Each motor of our small drone stands on a leg, which is also the underside of the folding arm. 400,000 a year.

Hinge axis at x 0, y 0, motor axis at x 24, z from the floor, in mm. It folds 132° toward +y. The arm's upper half meets it at z 25.2, with press sockets 1.1 across flats, 1.9 deep, at (6.8, 1) and (13.5, 1), and a barb outside its 9.2 sleeve: 2.2 wide, 4.9 from the motor axis, top z 26.7.

The 7.0 motor ends at z 13.7. Two 0.7 leads run from its base to the hull past the 3.5 hinge post. Lower ear: z 22.15. Open stop: 105° from +x toward −y, radius 3.6 to 5.

Soft foot: shoulder z 4.1, stem 2.4, groove 1.3. A guard clips on beside the motor. The leg must come off for motor changes and take 0.67 J falls.

The leg must come off again, so it snaps on. ABS, injection moulded, gives the spring and the hollow shape.

A loop 4.6 mm wide rises past the joint. Its inner face is 4.65 mm from the motor axis, so it catches 0.25 mm behind the barb, with 0.2 mm of height to spare for scatter. Notches behind its two uprights free them down to 1.7 mm below the joint, so they can bend. Two 1.2 mm pegs locate the beam.

The leg tapers from 9.2 mm at the joint to about 7 at the foot. A ledge lies 0.3 mm under the motor, so the leg can close without pressing on it. Three slots are grooves beside the motor and open vents below it.

The leads climb a 3.6 mm duct with 0.9 mm walls, and leave through a wide slot round the post, which keeps them free while the arm swings. The heel takes the stop. The foot's groove grips a 1.3 mm floor.

The part in build123d (millimetres):

```python
"""Leg A."""

from functools import cache
from math import cos, radians, sin, tan
from build123d import *

WALL, THIN, STOUT = 1.0, 0.9, 1.1
DRAFT, RIB_DRAFT = 1.0, 0.7                # degrees
PLAY = 0.2
SEAM = 25.2
ARM_LENGTH = 24.0
POST_D = 3.5
HINGE_PLAY = 0.1
ROOT_R, HEEL_R, STOP_ANGLE, ROOT_PLATE = 3.6, 5.0, 105.0, 1.4
LEAD_SLOT_END = 272.0
PEG_D = 1.2
ARM_WIDTH, ARM_HALF, ARM_BEVEL = 6.0, 3.0, 0.8
ARM_PEGS, PEG_OFFSET, PEG_BOSS_D, PEG_LENGTH = (6.8, 13.5), -1.0, 3.5, 1.6
POD_R = 4.6
POD_TOP = 34.7
LEG_SIDE = [(POD_R, SEAM), (4.54, 18.5), (4.45, 13.5), (3.55, 4.1)]
LEG_SLOT_WIDTH, LEG_SLOT_Z, LEG_SLOT_FLARE, LEG_GROOVE_R = 0.9, 17.5, 1.5, 4.1
SIDE_LUG_R, SIDE_LUG_WIDTH, SIDE_LUG_Z = 6.0, 2.7, (-1.3, 1.5)
CATCH_R, CATCH_WIDTH, CATCH_Z, CATCH_CORNER = 5.6, 4.6, (-3.3, 2.7), 0.8     # the leg's loop, which snaps over a barb of the sleeve
CATCH_WINDOW = (CATCH_WIDTH - 2 * WALL, SEAM + CATCH_Z[1] - WALL)
CATCH_ROOT = SEAM - 1.7                    # the loop's legs stand free of the wall down to here
DUCT_REACH, DUCT_WIDTH, DUCT_KNEE, DUCT_CORNER = 6.0, 3.6, 12.3, 0.7
FOOT_TOP = LEG_SIDE[-1][1]
FOOT_D = 5.2
FOOT_STEM_D = 2.4
LEG_FLOOR = 1.3
MOTOR_D = 7.0
MOTOR_LENGTH = 20.0
MOTOR_TOP = POD_TOP - WALL
MOTOR_BASE = MOTOR_TOP - MOTOR_LENGTH
MOTOR_LEDGE = MOTOR_BASE - 0.3
FAR = 60.0
CUT, KEEP = Mode.SUBTRACT, Mode.INTERSECT


def slope(angle):
    return tan(radians(angle))


def polar(r, angle):
    return r * cos(radians(angle)), r * sin(radians(angle))


def sketch(points, plane=Plane.XY):
    """A closed outline on a plane, facing along the plane's normal."""
    area = sum(a[0] * b[1] - b[0] * a[1] for a, b in zip(points, points[1:] + points[:1]))
    return Face(Wire.make_polygon([plane.from_local_coords(p) for p in (points if area > 0 else points[::-1])]))


def box(x0, x1, y0, y1):
    x0, x1, y0, y1 = *sorted((x0, x1)), *sorted((y0, y1))
    return [(x0, y0), (x1, y0), (x1, y1), (x0, y1)]


def both_sides(half):
    return half + [(-x, y) for x, y in reversed(half)]


def pad(points, start, end, taper=0.0, plane=Plane.XY):
    """An outline extruded from start to end along a plane's normal; it narrows toward end by taper."""
    base = plane.offset(start)
    with BuildPart() as p:
        extrude(sketch(points, base), end - start, dir=plane.z_dir)
        if taper:
            sides = p.faces().filter_by(lambda f: abs(f.normal_at().dot(plane.z_dir)) < 0.01)
            draft(sides, base, taper if end > start else -taper)
    return p.part


def turned(profile, at=(0, 0)):
    """A profile of radii and heights revolved about the upright axis through at."""
    with BuildPart() as p:
        revolve(sketch(profile, Plane.XZ), Axis.Z)
    return Pos(*at) * p.part


def pin(d, start, end, at=(0, 0), taper=0.0):
    """An upright round of diameter d at start, which narrows toward end by taper."""
    return turned([(0, start), (d / 2, start), (d / 2 - abs(end - start) * slope(taper), end), (0, end)], at)


def peg(d, start, end, at=(0, 0)):
    """An upright peg with a lead-in at its end."""
    lead = 0.3 if end > start else -0.3
    return turned([(0, start), (d / 2, start), (d / 2, end - lead), (d / 2 - 0.2, end), (0, end)], at)


POD = (ARM_LENGTH, 0)


def beam(depth, way):
    """The upper or lower half of the arm's bevelled beam."""
    half, high, bevel = ARM_WIDTH / 2 - depth, ARM_HALF - depth, ARM_BEVEL - depth / 2
    side = half - (high - bevel) * slope(DRAFT)
    return pad(both_sides([(half, SEAM), (side, SEAM + way * (high - bevel)), (side - bevel, SEAM + way * high)]), 0, ARM_LENGTH, plane=Plane.YZ)


def arm_half(way):
    """What arm and leg have alike: beam, root with its heel, and the guard's lugs."""
    face, k = SEAM + way * ARM_HALF, way > 0
    with BuildPart() as heel:
        add(pin(2 * HEEL_R, SEAM, face, taper=DRAFT))
        add(pad([(0, 0), (2 * HEEL_R, 0), (2 * HEEL_R, 2 * HEEL_R), polar(2 * HEEL_R, STOP_ANGLE)], SEAM, face), mode=KEEP)
    with BuildPart() as side_lugs:
        add(pad(box(ARM_LENGTH - SIDE_LUG_WIDTH / 2, ARM_LENGTH + SIDE_LUG_WIDTH / 2, -SIDE_LUG_R, SIDE_LUG_R), SEAM, SEAM + SIDE_LUG_Z[k], 3))
        fillet(side_lugs.faces().sort_by(Axis.Z)[-1 if k else 0].edges(), 0.6)
    with BuildPart() as p:
        add(beam(0, way))
        add(pin(2 * ROOT_R, SEAM, face))
        add([heel.part, side_lugs.part])
    return p.part


def arm_room(way):
    """The leads' channel along the beam and round the post."""
    with BuildPart() as p:
        add(beam(STOUT, way))
        add(pad(box(-FAR, ROOT_R - 0.4, -FAR, FAR), SEAM + way * (ARM_HALF - ROOT_PLATE), SEAM + way * ARM_HALF), mode=CUT)
        add(pin(2 * (ROOT_R - THIN), SEAM, SEAM + way * (ARM_HALF - ROOT_PLATE), taper=DRAFT))
    return p.part


def eye(way):
    """The upper eye is the smaller, by the post's draft."""
    face, r = SEAM + way * ARM_HALF, (POST_D + HINGE_PLAY) / 2 - 0.04 * (way > 0)
    return turned([(0, SEAM), (r, SEAM), (r, face - way * 0.25), (r + 0.25, face), (0, face)])


def three_slots(profile, width, flare):
    """Slots through the pod's wall, one outward and two at 120 degrees; they widen from a round end toward the open one."""
    (_, closed), (_, opened) = profile[0], profile[-1]
    with BuildPart() as p:
        add(pad(box(0, FAR, -width / 2, width / 2), closed, opened, -flare))
        fillet(p.edges().filter_by(Axis.X).filter_by_position(Axis.Z, closed - 0.01, closed + 0.01), 0.45 * width)
        add(pad([*profile, (POD_R + 0.3, opened), (POD_R + 0.3, closed)], -POD_R, POD_R, plane=Plane.XZ), mode=KEEP)
    return [Pos(*POD) * Rot(0, 0, a) * p.part for a in (0, 120, 240)]


def leg_slots():
    """Grooves beside the motor, open vents under it."""
    floor = [(LEG_GROOVE_R, LEG_SLOT_Z), (LEG_GROOVE_R - 0.07, MOTOR_BASE), (MOTOR_D / 2 - 0.43, MOTOR_BASE), (FOOT_D / 2 - 0.6, FOOT_TOP - 1)]
    return three_slots(floor, LEG_SLOT_WIDTH, LEG_SLOT_FLARE)


def duct(depth):
    """The raised way in which the leads climb from the motor's base to the beam."""
    reach, half, knee = ARM_LENGTH - DUCT_REACH + depth, DUCT_WIDTH / 2 - depth, DUCT_KNEE + 0.45 * depth
    with BuildPart() as p:
        add(pad(box(reach - 0.1, ARM_LENGTH, -half - 0.05, half + 0.05), SEAM - WALL * (not depth), knee - 3, RIB_DRAFT))
        if not depth:
            fillet(p.edges().filter_by(lambda e: e.length > 2 * DUCT_REACH).group_by(Axis.X)[0], DUCT_CORNER)
        add(pad([(reach - 1, knee + 1), (reach + 4, knee - 4), (reach - 1, knee - 4)], -POD_R, POD_R, plane=Plane.XZ), mode=CUT)
    return p.part


def leg_room():
    r, floor = (MOTOR_D + PLAY / 2) / 2, FOOT_TOP + LEG_FLOOR
    with BuildPart() as p:
        add(turned([(0, SEAM), (r + 0.11, SEAM), (r, MOTOR_LEDGE), (r - 0.4, MOTOR_LEDGE), (FOOT_D / 2 - 0.2, floor), (FOOT_STEM_D / 2, floor), (FOOT_STEM_D / 2, FOOT_TOP), (0, FOOT_TOP)], POD))
        add([duct(THIN), arm_room(-1)])
    return p.part


def lead_slot():
    fan = [polar(ROOT_R + 1, STOP_ANGLE + (LEAD_SLOT_END - STOP_ANGLE) * k / 4) for k in range(5)]
    return pad([(0, 0), *fan], SEAM, SEAM - ARM_HALF + ROOT_PLATE)


def catch_loop():
    """Rises past the seam, just clear of the sleeve."""
    (low, top), inner, (width, bar) = (SEAM + z for z in CATCH_Z), POD_R + 0.05, CATCH_WINDOW
    side = [(POD_R - 0.2, low), (CATCH_R - 0.05, CATCH_ROOT - 0.1), (CATCH_R, SEAM), (CATCH_R - 0.05, top - 0.25), (CATCH_R - 0.3, top), (inner + 0.2, top),
            (inner, top - 0.4), (inner, SEAM), (POD_R - 0.2, SEAM)]
    with BuildPart() as p:
        with BuildSketch(Plane.YZ.offset(ARM_LENGTH)):
            with Locations((0, top)):
                RectangleRounded(CATCH_WIDTH, 10, CATCH_CORNER, align=(Align.CENTER, Align.MAX))
            with Locations((0, bar)):
                Rectangle(width, 10, align=(Align.CENTER, Align.MAX), mode=CUT)
        extrude(amount=2 * POD_R)
        add(turned(side, POD), mode=KEEP)
    return p.part


def catch_reliefs():
    """Notches in the wall behind the loop's legs, which let them bend."""
    behind = turned([(0, CATCH_ROOT), (POD_R + 0.02, CATCH_ROOT), (POD_R + 0.05, SEAM), (0, SEAM)], POD)
    return [behind & pad(box(ARM_LENGTH + 1, FAR, side * (CATCH_WINDOW[0] / 2 - 0.2), side * (CATCH_WIDTH / 2 + 0.2)), SEAM, CATCH_ROOT, 3) for side in (1, -1)]


@cache
def make_leg_b():
    with BuildPart() as p:
        with BuildSketch(Plane.XZ.shift_origin((*POD, 0))):
            with BuildLine():
                side = Spline(LEG_SIDE)
                Polyline(side @ 1, (0, FOOT_TOP), (0, SEAM), side @ 0)
            make_face()
        revolve(axis=Axis((*POD, 0), (0, 0, 1)))
        fillet(p.edges().sort_by(Axis.Z)[0], 0.5)
        add([arm_half(-1), duct(0), catch_loop()])
        add([leg_room(), eye(-1), lead_slot(), *leg_slots(), *catch_reliefs()], mode=CUT)
        for x in ARM_PEGS:
            add(pin(PEG_BOSS_D - 0.95, SEAM - ARM_HALF + WALL / 2 + 0.2, SEAM, (x, PEG_OFFSET), DRAFT))
            add(peg(PEG_D, SEAM, SEAM + PEG_LENGTH, (x, PEG_OFFSET)))
    return p.part


with BuildPart() as p:
    mirror(make_leg_b(), Plane.XZ)

result = p.part
```
